The saddle joins a belt-driven linear guide to a work table above a fixed cover strip. Datum: middle of the two guide blocks, heights from the rails' seat.

- Blocks: tops at 13 mm, 45.4 long, 27 wide, centred 28 mm either side; M3 threads on 20 x 20 mm. Rails are 8 mm high.
- Belt clamp: top at 13, two M3 threads 4.5 mm before and behind the middle.
- Channel round the rails: 94 mm wide outside, walls up to 12.
- Cover strip: 94 mm wide, from 19 to 22.
- Table: needs M4 threads 52 mm out and 25 mm fore and aft, seat at 23.
- Buffers: 10 mm across, 34 mm out, centred at 13.5. Their faces are 37 mm from the middle at each end of the stroke and are to be met 2 mm later.
- Home sensor: finds a steel M4 screw head under the saddle, 31 mm forward and 20 mm to one side.

Load 80 N, belt force 125 N. Solder beads fall all round. 400 a year.

The load has to get from inside the channel to a table above the strip, so the section is a flat H: a 5 mm plate under the strip and a cheek on each side that reaches round its edge. Milling from 6061 gives plate, cheeks and lugs in one piece and keeps the table's seat parallel to the blocks.

The plate fills the height from 13 to 18 mm and clears the strip by 1 mm. The cheeks are 8 mm thick, enough for M4 threads, and stand 1 mm off strip and channel. They hang down to 2 mm, 10 mm past the tops of the channel walls, so beads have no straight way in past the saddle.

The plate's edge alone would catch only half of each buffer. Four lugs deepen it down to 9 mm, so the buffers meet it squarely, and still pass 1 mm over the rails. The ends are 35 mm from the middle, which gives the 2 mm of overrun.

All screws from above are countersunk, because only 1 mm is free under the strip.

The part in build123d (millimetres):

```python
"""Saddle."""

from functools import cache
from build123d import *

UP = (0, 0, 1)
DOWN = (0, 0, -1)
CUT = Mode.SUBTRACT
PITCH = {3: 0.5, 4: 0.7, 5: 0.8, 6: 1, 8: 1.25}
CLEARANCE = {3: 3.4, 4: 4.5, 5: 5.5, 6: 6.6, 8: 9}
SUNK_HEAD = 2.24  # ISO 10642 head, in diameters
RAIL_U = 28
RAIL_H = 8
BLOCK_H = 13
BLOCK_HOLES = 20
JAW_SCREWS = 9
CARRIAGE_HALF = 35
FLAG_S = 31
FLAG_U = 20
BLOCK_SCREWS = [(ds * BLOCK_HOLES / 2, du * RAIL_U + dv * BLOCK_HOLES / 2) for du in (-1, 1) for ds in (-1, 1) for dv in (-1, 1)]
AXES = {  # ends of the working travel, idler, motor, rail's length, its holes with a screw, its dowels, belt jaw off the carriage's middle, homing end
    "Y": dict(ends=(137, 437), idler=79, motor=514, rail=355, screws=(0, 3, 5, 8, 10, 13), dowels=(140, 435), jaw=0, home=-1),
    "X": dict(ends=(53, 353), idler=19, motor=370, rail=355, screws=(0, 3, 5, 8, 10, 13), dowels=(55, 335), jaw=-8.5, home=1),
    "Z": dict(ends=(437, 537), idler=420, motor=600, rail=150, screws=(0, 2, 3, 5), dowels=(440, 540), jaw=16, home=1),
}
Y_BUFFER_U = 34
SADDLE_T, SADDLE_LUG_W, CHEEK_IN, CHEEK_OUT, CHEEK_LOW, CHEEK_TOP, CHEEK_SCREW_S = 5, RAIL_H + 1, 48, 56, 2, 23, 25


def block(x0, x1, y0, y1, z0, z1, mode=Mode.ADD):
    """A box between these faces."""
    with Locations(((x0 + x1) / 2, (y0 + y1) / 2, (z0 + z1) / 2)):
        Box(abs(x1 - x0), abs(y1 - y0), abs(z1 - z0), mode=mode)


def outline(points, plane=Plane.XY, radius=0):
    """A face with these corners, rounded if a radius is given."""
    face = Face(Wire.make_polygon([plane.from_local_coords(p) for p in points]))
    return face.fillet_2d(radius, face.vertices()) if radius else face


def note_holes(piece, kind, size, points, along, depth, **more):
    """Keeps the piece as it was before its first hole, and the list of its holes, for the drilling programs."""
    if not hasattr(piece, "holes"):
        piece.holes, piece.blank = [], piece.part
    piece.holes += [dict(kind=kind, size=size, at=tuple(p), along=tuple(along), depth=depth, **more) for p in points]


def sink(points, along, profile):
    """Takes a body of revolution out at each point; its profile is (radius, depth) corners."""
    tool = Solid.revolve(outline([(0, 0), *profile, (0, profile[-1][1])], Plane.XZ), 360, Axis.Z)
    add([Plane(origin=p, z_dir=along).location * tool for p in points], mode=CUT)


def tapped(piece, m, points, along, depth, through=True):
    """A thread at its major diameter; a blind one is drilled three pitches deeper."""
    note_holes(piece, "tap", m, points, along, depth, through=through)
    core = (m - PITCH[m]) / 2
    sink(points, along, [(m / 2, 0), (m / 2, depth)] + ([] if through else [(core, depth), (core, depth + 3 * PITCH[m])]))


def countersunk(piece, m, points, along, depth):
    note_holes(piece, "countersink", m, points, along, depth, through=True)
    head, hole = SUNK_HEAD * m / 2 + 0.02, CLEARANCE[m] / 2
    sink(points, along, [(head, 0), (hole, head - hole), (hole, depth)])


HOLES, BLANKS = {}, {}


def finished(piece):
    """The solid of a builder; its holes and its shape before drilling are kept under its id."""
    part = piece.part
    HOLES[id(part)], BLANKS[id(part)] = getattr(piece, "holes", []), getattr(piece, "blank", part)
    return part


def at_z(z, points):
    return [(x, y, z) for x, y in points]


def clamp_screws(s=0):
    return [(s + k * JAW_SCREWS / 2, 0) for k in (-1, 1)]


def carriage_holes(piece, axis, thickness):
    a = AXES[axis]
    countersunk(piece, 3, at_z(BLOCK_H + thickness, clamp_screws(a["jaw"])), DOWN, thickness)
    tapped(piece, 4, [(a["home"] * FLAG_S, FLAG_U, BLOCK_H)], UP, thickness)


CHEEK_SCREWS = [(ks * CHEEK_SCREW_S, ku * (CHEEK_IN + CHEEK_OUT) / 2) for ks in (-1, 1) for ku in (-1, 1)]


@cache
def make_saddle():
    """Runs under the cover strip; its cheeks reach round the strip's edges up to the table, and four lugs meet the buffers."""
    with BuildPart() as p:
        block(-CARRIAGE_HALF, CARRIAGE_HALF, -CHEEK_OUT, CHEEK_OUT, BLOCK_H, BLOCK_H + SADDLE_T)
        for k in (-1, 1):
            block(-CARRIAGE_HALF, CARRIAGE_HALF, k * CHEEK_IN, k * CHEEK_OUT, CHEEK_LOW, CHEEK_TOP)
            for end in (-1, 1):
                block(end * (CARRIAGE_HALF - 10), end * CARRIAGE_HALF, k * Y_BUFFER_U - 7, k * Y_BUFFER_U + 7, SADDLE_LUG_W, BLOCK_H)
        carriage_holes(p, "Y", SADDLE_T)
        countersunk(p, 3, at_z(BLOCK_H + SADDLE_T, BLOCK_SCREWS), DOWN, SADDLE_T)
        tapped(p, 4, at_z(CHEEK_TOP, CHEEK_SCREWS), DOWN, 10, through=False)
    return finished(p)


result = make_saddle()
```
